- Carries 40 A from a screw terminal to a breaker's bimetal, holds the bimetal, and lets its trip point be set once.
- Datums: the terminal screw's axis and the face that the wire touches. "Behind" means toward the rail.
- Terminal: wires to 25 mm², 2,000 N of screw thrust. The clamp is 9 mm wide inside and reaches 4 mm either side of the axis, with its roof 1.8 mm in front of the wire face. Room toward the mouth: 5.8 mm.
- Housing groove: grips the part from 2.0 to 8.7 mm behind, its outer wall 5.3 mm inward of the axis.
- Bimetal: 7 mm wide, welded 16 to 21 mm behind, on its face 10.7 mm inward. It works the trip 13.3 mm in front.
- Calibration: an M2.5 screw (0.45 mm a turn) pushes inward 19.4 mm behind. One turn should move the working point about 1 mm, and the setting must stay when cables are moved.
- 300,000 a year.

The bracket must be rigid toward the cable and bendable toward the calibration screw. One copper strip, 8.2 x 1.5 mm, stamped and bent, does both and carries the current without a joint.

- **Anchor:** behind the terminal the strip turns 90° into a straight leg, which sits tight in the housing's groove. Cable forces end there.
- **Knee:** 9.5 mm behind the wire face the strip bends about 30° toward the bimetal. A window 3.8 mm wide leaves 4.4 of its 8.2 mm, so it bends here at about half the force.
- **Leverage:** the screw acts 9.9 mm behind the knee and the bimetal works 22.8 mm in front of it. One turn moves it 0.45 x 22.8/9.9 = 1.0 mm.
- **Current:** the knee keeps 2 x 2.2 x 1.5 = 6.6 mm², or 6.1 A/mm² at 40 A.
- **Clamp end:** three grooves 0.2 mm deep grip the wire. It is tinned there and left bare for the weld.

CAD program (OpenSCAD, mm):

```openscad
// Bimetal bracket, drawn in side view. The terminal screw's axis lies at x = 33.1 and the wire face at y = 21;
// +x points to the terminal's mouth, -y toward the rail, and z = 0 is the middle of the strip's width.

$fn = 96;
eps = 0.01;

SCREW_H = 33.1;
PLATE_D = 21;
PLATE_T = 1.5;
PLATE_W = 8.2;
PLATE_R = 1.8;
PLATE_END = 38.8;
SERRATION = [0.6, 4.8, 0.2];
SERRATIONS = [for (k = [-1:1]) SCREW_H + 3 * k];
BIMETAL_H = 21.6;
BIMETAL_T = 0.8;
BIMETAL_D = [0, 35.5];
BIMETAL_ROOT = 5;
// the bracket's leg is fast in a groove; behind that its pierced knee gives to the screw
ANCHOR_H = 27;
KNEE_D = 11.5;
KNEE_WINDOW = 3.8;
PLATE_MID = PLATE_D + PLATE_T / 2;
BRACKET_H = BIMETAL_H + BIMETAL_T + PLATE_T / 2;
BRACKET_PATH = [
    [PLATE_END, PLATE_MID],
    [ANCHOR_H, PLATE_MID],
    [ANCHOR_H, KNEE_D],
    [BRACKET_H, BIMETAL_ROOT],
    [BRACKET_H, BIMETAL_D[0]]
];
KNEE_PATH = [
    [ANCHOR_H, KNEE_D + 2.5],
    [ANCHOR_H, KNEE_D],
    [(ANCHOR_H + BRACKET_H) / 2, (KNEE_D + BIMETAL_ROOT) / 2]
];

function heading(p, q) = atan2(q.y - p.y, q.x - p.x);
function ahead(a) = [cos(a), sin(a)];
function left(a) = [-sin(a), cos(a)];

// The path with its corners rounded to radius, shifted to its left by shift.
function bent(path, radius, shift) =
    let (last = len(path) - 1)
    [
        path[0] + shift * left(heading(path[0], path[1])),
        for (i = [1:last - 1])
            let (
                a = heading(path[i - 1], path[i]),
                turn = (heading(path[i], path[i + 1]) - a + 540) % 360 - 180,
                r = sign(turn) * radius,
                centre = path[i] - r * tan(turn / 2) * ahead(a) + r * left(a),
                steps = ceil($fn * abs(turn) / 360)
            )
            for (k = [0:steps])
                centre + (shift - r) * left(a + turn * k / steps),
        path[last] + shift * left(heading(path[last - 1], path[last]))
    ];

module strip(path, thickness, radius, width) {
    mid = radius + thickness / 2;
    one = bent(path, mid, thickness / 2);
    other = bent(path, mid, -thickness / 2);
    linear_extrude(width, center = true)
        polygon(concat(one, [for (i = [len(other) - 1:-1:0]) other[i]]));
}

// Coined grooves grip the wire.
module serrated() {
    difference() {
        children();
        for (h = SERRATIONS)
            translate([h - SERRATION[0] / 2, PLATE_D - eps, -SERRATION[1] / 2])
                cube([SERRATION[0], SERRATION[2] + eps, SERRATION[1]]);
    }
}

difference() {
    serrated()
        strip(BRACKET_PATH, PLATE_T, PLATE_R, PLATE_W);
    strip(KNEE_PATH, PLATE_T + 1, PLATE_R - 0.5, KNEE_WINDOW);
}
```
